- Two printed nylon faces in a wrist-driven prosthesis turn on each other, 18° each way, and need a sliding layer between them.
- Datum: the swivel axis, x toward the fingers, mm.
- The faces lie 0.7 apart. The lower one is a disc of 14.5 radius, cut off straight at x 10.5.
- A steel journal of 8.3 diameter passes up through the lower face and ends against a steel nut flush with the upper one.
- The upper face has two lugs reaching down behind the disc, from 14.8 radius outward. They stand 11 apart at x −15 and close to 4 apart at x −26.
- In front, over 48° to each side of x, the upper face ends at 11 radius. Behind, it steps down at x −17.
- A push on the hand tips the lower face nose-up with 6.3 N m. A hard grip tips it the other way with 2.9 N m.
- The layer must not turn with the lower face.
- Sweat and grit reach it. 200 a year.

Nylon rubbing on nylon would wear both printed faces, so a separate acetal layer takes the sliding. It is flat, so it is laser-cut from 0.5 mm sheet, which leaves 0.2 mm of play in the gap.

The outline copies the lower face, so the load reaches its edges on acetal. The worst push bears at the front edge. If it takes a strip 15 × 4 mm, the round end of the upper face backs only 51 mm² of that, with its middle 8.3 mm from the axis. The force there is about 760 N (6.3 / 0.0083) and the pressure 15 MPa, which acetal carries.

A 9 mm wide tab runs back to 16.6 mm from the axis, between the two lugs. It makes the shim stay with the upper face and slide only on the lower one, without a screw or glue. The 8.8 mm hole clears the journal, so the shim carries no side load.

CAD program (OpenSCAD, mm):

```openscad
// Swivel shim.

$fn = 96;

eps = 0.01;

gap = 0.3;
swivel_pad_r = 14.5;
swivel_nose_r = 10.5;
swivel_d = 8.5;
shim_t = 0.5;
shim_tab = [16.6, 9];

// The lower face's outline, about the swivel's axis. Its tail takes the tipping of a hard grip.
module swivel_pad() {
    corner_r = 5;
    offset(r = corner_r) offset(delta = -corner_r)
        difference() {
            circle(swivel_pad_r);
            translate([swivel_nose_r, -swivel_pad_r])
                square([swivel_pad_r, 2 * swivel_pad_r]);
        }
}

// Its tab lies between the upper face's lugs.
module shim_outline() {
    swivel_pad();
    translate([-shim_tab[0], -shim_tab[1] / 2])
        square(shim_tab);
}

difference() {
    linear_extrude(shim_t) shim_outline();
    translate([0, 0, -eps])
        cylinder(h = shim_t + 2 * eps, d = swivel_d + gap);
}
```
